Our delivery robot's mascot wears a railway guard's cap. This part is the cap itself, above a flat base disc that closes it from below.

Datum: the disc's centre and underside; minus y is the front. The disc is 280 mm across and 3 mm thick. Six 3.5 mm tapping screws come up through it and reach 10 mm above it, at (±40, -35), (0, 25), (±70, 107) and (0, -129) mm. Two upright mast profiles, 30 × 30 mm, pass right through the cap at (±82, 39) mm, and the cap is lowered over them.

The head below is 324 mm wide and 212 mm deep; the cap should suit it. It carries nothing, but must stand being handled and leaned on by hand. Indoors, white, three a year.

A round cap with a flared crown and built-in screw bosses would need a mould in most plastics. For three a year I sinter it from PA12 powder. Its open underside lets the loose powder out.

The band follows the 280 mm disc. Above it the crown flares to 296 mm, with rounded edges, and its top rises 4 mm toward the middle. The cap's top is 45 mm above the disc's underside, low against the width of the head. The skin is about 3 mm thick.

Six bosses of 10 mm stand down from the crown to the disc, so they also support the top against a leaning hand. Their 2.8 mm pilot holes are 14 mm deep for 10 mm of screw. Two 32 mm square openings go right through, with 1 mm of room on each side of the mast profiles.

The model, in FreeCAD:

```python
"""Hat."""

import math
import FreeCAD as App
import Part
from FreeCAD import Vector

PILOT = {3.5: 2.8, 4.2: 3.3, 4.8: 3.8}  # pilot holes of tapping screws in plastics
CELL = 30
FRONT_RAIL_Y = -692
MAST_X = 82
MAST_Y = FRONT_RAIL_Y - CELL
MASCOT_Y, SKIN = -765, 3
HAT_Y, HAT_D, HAT_BAND_D, HAT_BAND, HAT_H = 4, 296, 280, 15, 43
HAT_SCREWS, HAT_RIM_SCREWS, HAT_PEAK_SCREW = [(-40, -35), (40, -35), (0, 25)], [(-70, 107), (70, 107)], (0, -129)


def outline(*corners):
    """A face through corners (radius, z), or (radius, z, rounding) where one is rounded."""
    points, turns = [Vector(c[0], 0, c[1]) for c in corners], []
    for k, corner in enumerate(corners):
        p, r = points[k], corner[2] if len(corner) > 2 else 0
        if not r:
            turns.append((p, None, p))
            continue
        a = (points[k - 1] - p).normalize()
        b = (points[(k + 1) % len(points)] - p).normalize()
        half = a.getAngle(b) / 2
        turns.append((p + a * (r / math.tan(half)),
                      p + (a + b).normalize() * (r / math.sin(half) - r),
                      p + b * (r / math.tan(half))))
    edges = []
    for (start, middle, end), following in zip(turns, turns[1:] + turns[:1]):
        if middle is not None:
            edges.append(Part.Arc(start, middle, end).toShape())
        if (following[0] - end).Length > 1e-6:
            edges.append(Part.LineSegment(end, following[0]).toShape())
    return Part.Face(Part.Wire(edges))


def pins(spots, d, start, end):
    return [Part.makeCylinder(d / 2, end - start, Vector(x, y, start)) for x, y in spots]


def turned(*corners):
    """Revolves corners (radius, z) about the z axis."""
    return outline(*corners).revolve(Vector(0, 0, 0), Vector(0, 0, 1), 360)


MAST_PAIR = (-MAST_X, MAST_X)
MAST_SPOTS = [(x, MAST_Y - MASCOT_Y) for x in MAST_PAIR]


def mast_holes(shift, height):
    size, cutters = CELL + 2, []
    for x, y in MAST_SPOTS:
        box = Part.makeBox(size, size, height, Vector(x - size / 2, y - shift - size / 2, 0))
        upright = [e for e in box.Edges if e.BoundBox.ZLength > height / 2]
        cutters.append(box.makeFillet(2, upright))
    return cutters


r, band = HAT_D / 2, HAT_BAND_D / 2
hat = turned((band - SKIN, SKIN), (band, SKIN), (band, HAT_BAND), (r, HAT_BAND + 1, 7), (r, HAT_H - 2, 14), (0, HAT_H + 2), (0, HAT_H - 1), (r - SKIN, HAT_H - 5, 11),
             (r - SKIN, HAT_BAND + 4, 4), (band - SKIN, HAT_BAND + 3))
bosses = pins(HAT_SCREWS, 10, SKIN, HAT_H - 0.5)
bosses += pins([*HAT_RIM_SCREWS, HAT_PEAK_SCREW], 10, SKIN, HAT_H - 3)
hat = hat.multiFuse(bosses).removeSplitter()
cutters = pins([*HAT_SCREWS, *HAT_RIM_SCREWS, HAT_PEAK_SCREW], PILOT[3.5], SKIN, SKIN + 14)
cutters += mast_holes(HAT_Y, HAT_H + 3)
for cutter in cutters:
    hat = hat.cut(cutter)

result = hat
Part.show(result)
```
